The user turns a small music box with this part. Distances are from the shaft's left end, to the right.

- It lies in two slots, 2.7 mm wide, centred at 7.8 and 35.0 mm. A fixed stop faces its left end.
- A brass worm with a 2.53 mm bore sits from 18.3 to 31.15 mm, slid on from the left. A slot across its right end, 0.7 mm wide and 1.1 mm deep, takes the drive. The worm's thrust reaches 55 N to the left.
- A push-on clip for 2.5 mm wire sits at 3.1 mm.
- The base under the shaft ends at 47.3 mm. The handle must turn beyond it.
- The handle is a loose sleeve with a 2.65 mm bore, 6.3 mm long, opening to 3.5 mm for the last 2.5 mm. It must spin and stay on.
- Hand load is 2 N. No part of the handle may pass more than 24 mm from the shaft's axis.
- 100,000 are made yearly.

1. A single bent wire gives shaft, arm and handle pin with no joints. C10C steel, 2.5 mm thick, bends, pinches and flares without cracking, and is nickel plated.
2. The arm stands at 51 mm, so its wire clears the base by about 2.4 mm. The throw is 11 mm, well inside the 24 mm limit, and the bends have a 3 mm centreline radius.
3. The hand load acts about 30 mm outside the right-hand slot. By itself it stresses the wire there to 2 x 30 / 1.53 = 39 MPa, which soft steel carries easily. The worm's push bends the wire between the slots as well, so the blocked load is still to be tested.
4. Two lugs, pinched 3.5 mm wide and 0.7 mm thick, sit in the worm's slot and turn it. A second pair, pinched against the worm's left end, takes the 55 N.
5. The sleeve is held between another pinch and the wire's end, flared to 3.1 mm inside the sleeve's mouth. It keeps 0.2 mm of end play.

CAD program (CadQuery, mm):

```python
"""Crank. From the shaft's left end. As a blank it is neither pinched nor flared."""

import cadquery as cq

DRUM_X = 10
WORM_THREAD = 8
WORM_SLOT = 1.1
PAD_X = 19
PAD_GAP = 0.15
WORM_X = PAD_X - PAD_GAP
WORM_L = WORM_X - DRUM_X + WORM_THREAD / 2
WIRE, THROW, BEND_R, SHAFT_L = 2.5, 11, 3, 51
SHAFT_X = -12.3
GRIP_AT = 12
GRIP_LAND = 6.3
FLARE_D = 3.1
FLARE_T = 0.6
PINCH_W, PINCH_T, PINCH_L, STAKE_L = 3.5, 0.7, 1.8, 0.8
blank = False

flare = SHAFT_L + GRIP_AT + GRIP_LAND + 0.1
end = flare + FLARE_T * (FLARE_D / WIRE) ** 2 if blank else flare
path = (
    cq.Workplane("XZ")
    .lineTo(SHAFT_L - BEND_R, 0)
    .tangentArcPoint((SHAFT_L, -BEND_R), relative=False)
    .lineTo(SHAFT_L, BEND_R - THROW)
    .tangentArcPoint((SHAFT_L + BEND_R, -THROW), relative=False)
    .lineTo(end, -THROW)
)
p = cq.Workplane("YZ").circle(WIRE / 2).sweep(path).faces("<X").edges().chamfer(0.3)
if not blank:
    head = cq.Workplane("YZ", origin=(flare, 0, -THROW)).circle(FLARE_D / 2).extrude(FLARE_T)
    pinch = (  # the pinch behind the grip
        cq.Workplane("XY")
        .box(PINCH_L, PINCH_W, PINCH_T)
        .translate((SHAFT_L + GRIP_AT - 0.1 - PINCH_L / 2, 0, -THROW))
    )
    # The worm's slot is pushed home over the first pair of lugs; a second pair is pinched behind it
    stakes = (
        cq.Workplane("XY")
        .pushPoints([(WORM_X - SHAFT_X - x, 0) for x in (WORM_SLOT - STAKE_L / 2, WORM_L + STAKE_L / 2)])
        .box(STAKE_L, PINCH_W, PINCH_T)
    )
    p = p.union(head).union(pinch).union(stakes)

result = p
```
